Around the glass of a microscope stage, a plate on the moving slide forms the table's surface and carries two clip posts and a vernier. In mm right of and behind the slide's centre, heights above its top face: the slide is 180 × 113, with M2 threads at (65, −34.5), (65, 25.5), (−85, 47) and (−85, −54.7); the glass, 117 × 96 × 2.5, is centred at (−21, −4.5), and a separate strip closes its left side; a fixed guide with its scale 2.5 high stands at 57.5 back, and another, its top 0.5 below the slide's, reaches to −77.5; clip posts with M2.5 threads stand at (−54, −61.5) and (12, −61.5); a vernier 17.5 long and 0.8 thick lies at −38 beside the scale. Each clip tips its post with up to 3 N × 60.5 mm = 180 N·mm; the surface is wiped damp, and 1,000 are made a year.

A specimen should slide from plate to glass without catching, so the plate is 2.5 mm thick like the glass. That is a stock sheet: aluminium 6061-T6, laser-cut, then milled and anodised black.

It is C-shaped, open to the left where the strip goes, with 0.3 mm of play round the glass so that this lifts out. The rear edge stays 0.5 mm from the fixed guide.

The front arm is 24.7 mm wide and reaches out over the front guide, which it clears by 0.5 mm. The clip posts stand on this overhang, and their screws come from below. A head under the plate would scrape the guide, so these holes are countersunk in the underside. The M2 holes are countersunk on top, to leave the surface flat. The countersink at (−85, −54.7) is 4.4 mm wide but centred only 1.9 mm from the arm's inner edge, so it nicks this edge by 0.3 mm. The screw's head, 3.8 mm wide, still seats all round below the nick, which must be deburred before anodising.

A recess 0.8 mm deep and 17.8 mm long crosses the rear arm. It sets the vernier flush with the plate and level with the scale, and leaves 1.7 mm of metal under it.

The part in build123d (millimetres):

```python
"""Top plate."""

from build123d import *

X_TRAVEL = 76
X_AT = -17
WIDTH, DEPTH, HEIGHT, CORNER = 180, 155, 27, 2.5
CLEAR = {2: 2.4, 2.5: 2.9, 3: 3.4, 4: 4.5}
SINK = {2: 4.4, 2.5: 5.7, 3: 6.4}
LABEL_T = 0.8
SEAM = 0.15  # at each end of the vernier
BAR_W = 20
BAR_Y = DEPTH / 2 - BAR_W
SLIDE_Z = 12.5
SLIDE_T = 12
TOP_Z = SLIDE_Z + SLIDE_T
TOP_T, TOP_REAR = HEIGHT - TOP_Z, BAR_Y - 0.5
GLASS_L = 117
GLASS_W = 96
GLASS_PLAY = 0.3
GLASS_X, GLASS_Y = -X_AT - X_TRAVEL / 2, -4.5
SCREW_ROWS = (GLASS_Y - 30, GLASS_Y + 30)
TOP_SCREWS = [(65, y) for y in SCREW_ROWS] + [(-85, 47), (-85, -54.7)]
TAB_X = -38
TAB_L = 17.5
CLIP_XS, CLIP_Y = (GLASS_X - 33, GLASS_X + 33), -61.5
FLIP = Rot(180, 0, 0)


def countersunk(d):
    CounterSinkHole(CLEAR[d] / 2, SINK[d] / 2, counter_sink_angle=90)


def from_below(points):
    return Locations(*[Pos(x, y) * FLIP for x, y in points])


with BuildPart() as plate:
    with BuildSketch() as outline:
        with Locations((0, TOP_REAR)):
            Rectangle(WIDTH, TOP_REAR + DEPTH / 2, align=(Align.CENTER, Align.MAX))
        fillet(outline.vertices().group_by(Axis.Y)[0], CORNER)
        fillet(outline.vertices().group_by(Axis.Y)[-1], 1)
        with Locations((GLASS_X + GLASS_L / 2 + GLASS_PLAY, GLASS_Y)):
            Rectangle(WIDTH, GLASS_W + 2 * GLASS_PLAY, align=(Align.MAX, Align.CENTER), mode=Mode.SUBTRACT)
    extrude(amount=TOP_T)
    with Locations((TAB_X, TOP_REAR, TOP_T)):
        Box(TAB_L + 2 * SEAM, 2 * BAR_W, 2 * LABEL_T, mode=Mode.SUBTRACT)
    with Locations(*[(x, y, TOP_T) for x, y in TOP_SCREWS]):
        countersunk(2)
    with from_below([(x, CLIP_Y) for x in CLIP_XS]):
        countersunk(2.5)

result = plate.part
```
